- A mounting plate with two large motor drives goes into a switchgear cabinet from the rear. This part guides it over the frame and then bears it.
- Datum: plate's centre line, its front face when home, underside of the cabinet floor.
- Plate: 520 mm wide, with a foot flange 40 mm deep at z 58 and screw holes at x ±210, y 28. Equipped, it weighs about 70 kg: drives 48, sheet 18, breakers 4. It hangs from a sling while it is brought in.
- There is only 6 mm of free height over the plate.
- Floor: top at z 1.9. Its rear rail rises to z 55, with a lip that starts at y 455.
- An earth bar is fitted later across the cabinet near y 80, with its underside at z 69.6.
- Dry interior, up to 35 °C.
- 40 a year.

With 6 mm of headroom, a 70 kg plate can't be lifted over the rear rail and lowered behind it. It has to be set down at its final height and pushed in. The runner's top is therefore at z 58, which is 3 mm above the rail and 11.6 mm below the earth bar.

It is an inverted channel of 1.9 mm DC01, laser-cut, folded, welded to the floor and powder coated with the carcass. It is 480 mm wide, so both legs stand under the plate's 520 mm foot and take its 70 × 9.81 = 690 N straight down to the floor.

The channel is 445 mm long. It starts at the plate's final position and ends 10 mm before the rail's lip, so the plate is supported almost from the moment it enters.

Two 3.8 mm pilot holes, 420 mm apart, take the screws that fix the plate's foot once it is home.

CAD program (FreeCAD, mm):

```python
"""Plate runner. A channel welded on the floor: the large drives' plate is set down on it at the rear, slides in, and stands on it. Here x counts from the left edge of the plate's 600 wide column, so the plate's centre line is at x = 300"""

import FreeCAD as App
import Part
from FreeCAD import Vector

SHEET = 1.9  # carcass, doors, covers, mounting plates, and the partitions that carry terminals
WIDTH = dict(enumerate((700, 400, 600, 300, 550, 400, 500, 300, 600, 400, 300, 300, 300, 600, 400, 300), 1))  # by column
PLATE_FOOT = 58
PLATE_SCREW_X = 90
PLATE_SCREW_Y = 28
RUNNER, RUNNER_COLUMN = (480, 445), 9  # wide and long, under the large drives' plate
PILOT = 3.8


def plate_screw_xs(column):
    return PLATE_SCREW_X, WIDTH[column] - PLATE_SCREW_X


def rounded_block(middle, wide, long, top, radius):
    """Block standing at the height of the floor sheet, with its two long top edges rounded."""
    block = Part.makeBox(wide, long, top - SHEET, Vector(middle - wide / 2, 0, SHEET))
    edges = [e for e in block.Edges
             if abs(e.CenterOfMass.z - top) < 0.01 and abs(e.CenterOfMass.y - long / 2) < 0.01]
    return block.makeFillet(radius, edges)


(wide, long), middle = RUNNER, WIDTH[RUNNER_COLUMN] / 2
outer = rounded_block(middle, wide, long, PLATE_FOOT, 2 * SHEET)
inner = rounded_block(middle, wide - 2 * SHEET, long, PLATE_FOOT - SHEET, SHEET)
part = outer.cut(inner)
for x in plate_screw_xs(RUNNER_COLUMN):
    part = part.cut(Part.makeCylinder(PILOT / 2, SHEET, Vector(x, PLATE_SCREW_Y, PLATE_FOOT - SHEET)))

result = part
Part.show(result)
```
